Where a mandolin's fingerboard runs on over the body, it needs a footing between itself and the top. A 2 mm plastic cross-piece of the same slope as the neck's shoulders stands between the neck and this footing. Datum: the top's flat face, at the cross-piece's far side, 2 mm from the end of the neck; lengths run from there toward the bridge.

- The fingerboard's underside is 10.5 mm above the top at the datum and rises at 5° toward the bridge. The board is 39 mm wide there.
- The top is flat for 25.8 mm on the centre line, then begins to arch.
- An opening in the top round the neck's tenon, 35 mm wide and 15.5 mm long, must be hidden. The tenon's end is level with the top and can be glued to.
- The neck's shoulders slope from the board's edges to 31 mm either side of centre, 1 mm above the top. The piece should carry on that slope.
- Fingers press on the board above. Visible, on a stained instrument.
- 2,000 a year.

Two limits settle the length: it must cover a 15.5 mm opening and stay on 25.8 mm of flat wood. I make it 25 mm, so its underside is a plain flat with no arch to fit.

In plan it starts at the full 61.6 mm width of the neck's shoulders and closes in a rounded nose. At the far corners of the opening it is still about 40 mm wide, so the 35 mm gap stays hidden.

The upper face follows the fingerboard at 5°. The piece is therefore 10.5 mm high at the neck and 12.7 mm at the nose. Its flanks repeat the neck's shoulder slope, so the two read as one shape.

It is maple, routed, and takes stain and satin varnish on the visible faces. It is glued to top, tenon and fingerboard.

The model, in FreeCAD:

```python
"""Extension support, in the body's axes: the origin is at the tail, on the rim, with Y up the neck and Z out of the top.

The brief's datum is at y = 301.8, z = 3.5; its lengths toward the bridge run along -Y.
"""

import math

import FreeCAD as App
import Part
from FreeCAD import Vector

TAIL_R, TAIL_A = 115, 24
BOUT_R, BOUT_A = 134, 114.5
WAIST_R, WAIST_A = 190, 26.5
EDGE_T = 3.5
NECK_A = 5
OVERSTAND = 14
CROSS_T, SUPPORT_L = 2, 25
SHOULDER = [(31, 4.5), (26, 10.3), (17, 15.5)]  # the slope from the fingerboard down to the body


def rim_end():
    """The neck end of the treble half of the rim, which starts at the origin along +x."""
    x = y = heading = 0
    for radius, angle in [(TAIL_R, TAIL_A), (BOUT_R, BOUT_A), (-WAIST_R, -WAIST_A)]:
        turned = heading + math.radians(angle)
        x += radius * (math.sin(turned) - math.sin(heading))
        y += radius * (math.cos(heading) - math.cos(turned))
        heading = turned
    return x, y


JOINT_X, JOINT_Y = rim_end()
y = JOINT_Y - CROSS_T
NECK = App.Placement(Vector(0, y, OVERSTAND), App.Rotation(Vector(1, 0, 0), -NECK_A))  # under the fingerboard


def shoulder_block():
    right = [Vector(x, 0, z) for x, z in SHOULDER]
    left = [Vector(-x, 0, z) for x, z in SHOULDER]
    side_x = SHOULDER[0][0] + 9
    base = Part.makePolygon([
        left[0],
        Vector(-side_x, 0, SHOULDER[0][1]),
        Vector(-side_x, 0, -90),
        Vector(side_x, 0, -90),
        Vector(side_x, 0, SHOULDER[0][1]),
        right[0],
    ])
    right_slope = Part.Arc(*right).toShape()
    top = Part.makePolygon([right[2], Vector(0, 0, SHOULDER[2][1] + 2), left[2]])
    left_slope = Part.Arc(left[2], left[1], left[0]).toShape()
    profile = Part.Wire(base.Edges + [right_slope] + top.Edges + [left_slope])
    return Part.Face(profile).extrude(Vector(0, JOINT_Y, 0))


poles = [
    (-JOINT_X, 0),
    (-JOINT_X, -0.3 * SUPPORT_L),
    (-0.45 * JOINT_X, -SUPPORT_L),
    (0.45 * JOINT_X, -SUPPORT_L),
    (JOINT_X, -0.3 * SUPPORT_L),
    (JOINT_X, 0),
]
poles = [Vector(px, y + py, EDGE_T) for px, py in poles]
curve = Part.BSplineCurve()
curve.buildFromPolesMultsKnots(poles, [4, 2, 4], [0, 1, 2], False, 3)
outline = Part.Face(Part.Wire([curve.toShape(), Part.makeLine(poles[-1], poles[0])]))

above_neck = Part.makeBox(4 * JOINT_X, 4 * SUPPORT_L, 2 * OVERSTAND, Vector(-2 * JOINT_X, -2 * SUPPORT_L, 0))
above_neck.Placement = NECK

result = outline.extrude(Vector(0, 0, OVERSTAND)).cut(above_neck).common(shoulder_block())
Part.show(result)
```
